Output gear and shaft of a servo: 3.45 N m at stall, 180° of travel, 200,000 a year. Heights in mm from the lower bearing's underside.

- Drive: pinion with 10 teeth, module 0.5, shift +0.4, axis 11 away, usable from 1.7 to 5.9; ratio 3.4.
- Lower bearing 6x13x3.5 from 0, inner ring on a fixed stud. Upper bearing 6x10x2.5 from 8.3, outer ring fixed. Shaft O-ring from 10.8 to 11.75.
- A wheel 15.1 across turns on the pinion's axis from 5.9 to 7.9.
- Horn: 25-tooth spline, 5.9 across, from 12.4 to 16.4; screw M3x6.
- The cover leaves a round room 17.9 across for the gear, up to 6.
- Sensor coupler from 3.7, 4.23x3.43x1.9, its long sides along the centre line of the stops, with a gate mark on one long side.
- Fixed stop faces, radial, 103° either side of centre, from 6 up; centre points away from the pinion's axis; the cover closes at 8.3. Allow ±95°.

The shaft end sees splashes.

Teeth, spline, lug and an oblong socket on one axis suit metal injection moulding, since all of them draw along that axis. Stainless 420 hardens and resists splashes. The gear is then tapped, hardened and ground.

The wheel has 34 teeth, 4 mm wide. A shift of -0.4 balances the pinion's and keeps the tips at 17.6 mm. The lower bearing presses by its outer ring into a 12.99 mm seat inside the wheel, with 1.2 mm of metal left under the teeth.

Above the wheel the shaft is 6.5 mm, which clears the passing wheel by 0.2, then 5.99 so that the upper bearing slides on. The spline's grooves run out in an 18° ramp, which opens the O-ring without cutting it. Round the M3 hole the spline's 5.3 mm root sees about 130 MPa at stall.

The lug is 16° wide, so faces at 103° stop it at 95°. The socket has a notch in both long sides, so the coupler fits either way round.

The part in CadQuery (millimetres):

```python
"""Output gear. It stands on z = 0, the lower bearing's underside; only OUTPUT_Z and UPPER_BEARING_Z are heights above the servo's floor."""

import math
import cadquery as cq

ROOT_ROUND = 0.3
LEAD_IN = 0.3
END_FLOAT = 0.05
RUNNING_GAP = 0.02
PRESSURE_ANGLE, BACKLASH = 20, 0.015  # off each gear's teeth
TOPPING = 0.04  # off the tip circle of a shifted pinion, so that its teeth keep a land
OUTPUT_WHEEL = (0.5, 34, -0.4)
BEARING_PRESS = 0.01
CLOSE_FIT = 0.01  # play of the upper bearing's inner ring on the shaft
OUTPUT_Z, OUTPUT_H, OUTPUT_WHEEL_H, TOOTH_CHAMFER = 28.1, 16.4, 4, 0.25
SKIRT_D, SKIRT_H = 15, 1.7  # under the wheel, round the lower bearing
WHEEL_TOP = SKIRT_H + OUTPUT_WHEEL_H
SPLINE_TEETH, SPLINE_D, SPLINE_L, SPLINE_ROUND = 25, 5.9, 4, 0.7  # the 25T horn spline of standard servos
SPLINE_ROOT_D, SPLINE_LAND = 5.3, 0.12
HORN_THREAD = 3
HORN_THREAD_L = 6
HORN_DRILL = 2.5
HORN_DRILL_L = 7.6
HORN_SINK_D = 3.7
BEARING_BORE = 6
BEARING_H = 2.5
UPPER_BEARING_Z = 36.4
LOWER_BEARING_D = 13
LOWER_BEARING_H = 3.5
JOURNAL_D, COLLAR_D, BEARING_SEAT_D = BEARING_BORE - CLOSE_FIT, 6.5, LOWER_BEARING_D - BEARING_PRESS
COLLAR_TOP = UPPER_BEARING_Z - END_FLOAT - OUTPUT_Z
BEARING_RELIEF_D, BEARING_RELIEF_H = 11.6, 0.2  # clears the lower bearing's inner ring and cage
SOCKET_L, SOCKET_W, SOCKET_H, SOCKET_R = 4.2, 3.4, 1.9, 0.6  # oblong, so that it clocks the coupler to the stop lug
SOCKET_BASE = LOWER_BEARING_H + BEARING_RELIEF_H
GATE_NOTCH_W, GATE_NOTCH_DEPTH, GATE_NOTCH_H = 1.6, 0.7, 1.1  # in both long sides of the socket: room for the coupler's gate vestige, either way round
LUG_FROM, LUG_TO, LUG_ANGLE, LUG_H = 5.4, 7.6, 16, 2.3  # the stop lug on the wheel: its radii, its width and its height
SEAL_GROOVE_H = 0.95
RAMP_ANGLE, RAMP_ROUND = 18, 0.5
JOURNAL_TOP, RAMP_TOP = UPPER_BEARING_Z + BEARING_H + SEAL_GROOVE_H - OUTPUT_Z, OUTPUT_H - SPLINE_L
RAMP_D = JOURNAL_D - 2 * (RAMP_TOP - JOURNAL_TOP) * math.tan(math.radians(RAMP_ANGLE))


def tip_d(gear):
    module, teeth, shift = gear
    return module * (teeth + 2 + 2 * shift) - TOPPING * (shift > 0)


def teeth_outline(gear, z):
    """An involute gear with one tooth on +x, drawn at height z."""
    module, teeth, shift = gear
    pressure = math.radians(PRESSURE_ANGLE)
    base, tip = module * teeth / 2 * math.cos(pressure), tip_d(gear) / 2
    root = module * (teeth / 2 - 1.25 + shift)
    thickness = module * (math.pi / 2 + 2 * shift * math.tan(pressure)) - BACKLASH
    pitch = 2 * math.pi / teeth

    def polar(radius, angle):
        return (radius * math.cos(angle), radius * math.sin(angle))

    def flank(radius, side, k):
        roll = math.acos(min(base / radius, 1))
        half = thickness / (module * teeth) + math.tan(pressure) - pressure - math.tan(roll) + roll
        return polar(radius, k * pitch + side * half)

    blend = root + 0.35 * module  # where the hob's round tip leaves the flank
    foot = max(base, blend)
    radii = [foot + (tip - foot) * share for share in (0, 0.15, 0.4, 0.7, 1)]
    outline = cq.Workplane("XY", origin=(0, 0, z)).moveTo(*flank(blend, -1, 0))
    for k in range(teeth):
        if blend < base:
            outline = outline.lineTo(*flank(base, -1, k))
        outline = (
            outline.spline([flank(r, -1, k) for r in radii[1:]], includeCurrent=True)
            .threePointArc(polar(tip, k * pitch), flank(tip, 1, k))
            .spline([flank(r, 1, k) for r in radii[-2::-1]], includeCurrent=True)
        )
        if blend < base:
            outline = outline.lineTo(*flank(blend, 1, k))
        outline = outline.threePointArc(polar(root, (k + 0.5) * pitch), flank(blend, -1, (k + 1) % teeth))
    return outline.close()


def spline_corners():
    """The output's serration: straight flanks, with a land at tip and root."""
    tooth = [(SPLINE_D / 2 + 0.01, 0), (SPLINE_ROOT_D / 2, 180 / SPLINE_TEETH)]
    corners = []
    for k in range(SPLINE_TEETH):
        for r, turn in tooth:
            angle = math.radians(turn + 360 * k / SPLINE_TEETH)
            for y in (-SPLINE_LAND / 2, SPLINE_LAND / 2):
                corners.append((r * math.cos(angle) - y * math.sin(angle), r * math.sin(angle) + y * math.cos(angle)))
    return corners


def turned(profile):
    """A solid of revolution about z from (diameter, height) corners."""
    return cq.Workplane("XZ").polyline([(d / 2, z) for d, z in profile]).close().revolve(360, (0, 0, 0), (0, 1, 0))


def output_gear_skin():
    """The output gear's outside, as a solid."""
    tip = tip_d(OUTPUT_WHEEL) + RUNNING_GAP
    wheel = (
        cq.Workplane("XY")
        .circle(tip / 2)
        .extrude(WHEEL_TOP)
        .faces(">Z")
        .edges()
        .chamfer(TOOTH_CHAMFER)
        .intersect(teeth_outline(OUTPUT_WHEEL, SKIRT_H).extrude(OUTPUT_WHEEL_H))
    )
    journal = (
        turned([(0, 0), (JOURNAL_D, 0), (JOURNAL_D, JOURNAL_TOP), (RAMP_D, RAMP_TOP), (0, RAMP_TOP)])
        .edges(cq.selectors.NearestToPointSelector((0, 0, JOURNAL_TOP)))
        .fillet(RAMP_ROUND)
    )
    lug = (
        cq.Workplane("XZ")
        .moveTo(LUG_FROM, WHEEL_TOP)
        .rect(LUG_TO - LUG_FROM, LUG_H, centered=False)
        .revolve(LUG_ANGLE, (0, 0, 0), (0, 1, 0))
        .rotate((0, 0, 0), (0, 0, 1), -LUG_ANGLE / 2)
    )
    return (
        cq.Workplane("XY", origin=(0, 0, JOURNAL_TOP))
        .circle(SPLINE_D / 2)
        .extrude(OUTPUT_H - JOURNAL_TOP)
        .faces(">Z")
        .edges()
        .fillet(SPLINE_ROUND)
        .intersect(cq.Workplane("XY").polyline(spline_corners()).close().extrude(OUTPUT_H))
        .union(journal)
        .union(cq.Workplane("XY").circle(COLLAR_D / 2).extrude(COLLAR_TOP))
        .union(cq.Workplane("XY").circle(SKIRT_D / 2).extrude(SKIRT_H))
        .union(wheel)
        .union(lug)
    )


def output_gear_pocket(seat=BEARING_SEAT_D):
    """The lower bearing's seat, the relief over it and the coupler's socket."""
    socket = (
        cq.Workplane("XY")
        .box(SOCKET_L, SOCKET_W, SOCKET_BASE + SOCKET_H, centered=(True, True, False))
        .edges("|Z")
        .fillet(SOCKET_R)
    )
    notches = (
        cq.Workplane("XY")
        .box(GATE_NOTCH_W, SOCKET_W + 2 * GATE_NOTCH_DEPTH, SOCKET_BASE + GATE_NOTCH_H, centered=(True, True, False))
        .edges("|Z")
        .fillet(ROOT_ROUND)
    )
    return (
        turned([(0, 0), (seat + 2 * LEAD_IN, 0), (seat, LEAD_IN), (seat, LOWER_BEARING_H), (BEARING_RELIEF_D, LOWER_BEARING_H), (BEARING_RELIEF_D, SOCKET_BASE), (0, SOCKET_BASE)])
        .union(socket)
        .union(notches)
    )


result = (
    output_gear_skin()
    .cut(output_gear_pocket())
    .faces(">Z")
    .workplane(origin=(0, 0, OUTPUT_H))
    .cskHole(HORN_THREAD, HORN_SINK_D, 90, HORN_THREAD_L)
    .faces(">Z")
    .workplane(origin=(0, 0, OUTPUT_H))
    .hole(HORN_DRILL, HORN_DRILL_L)
)
```
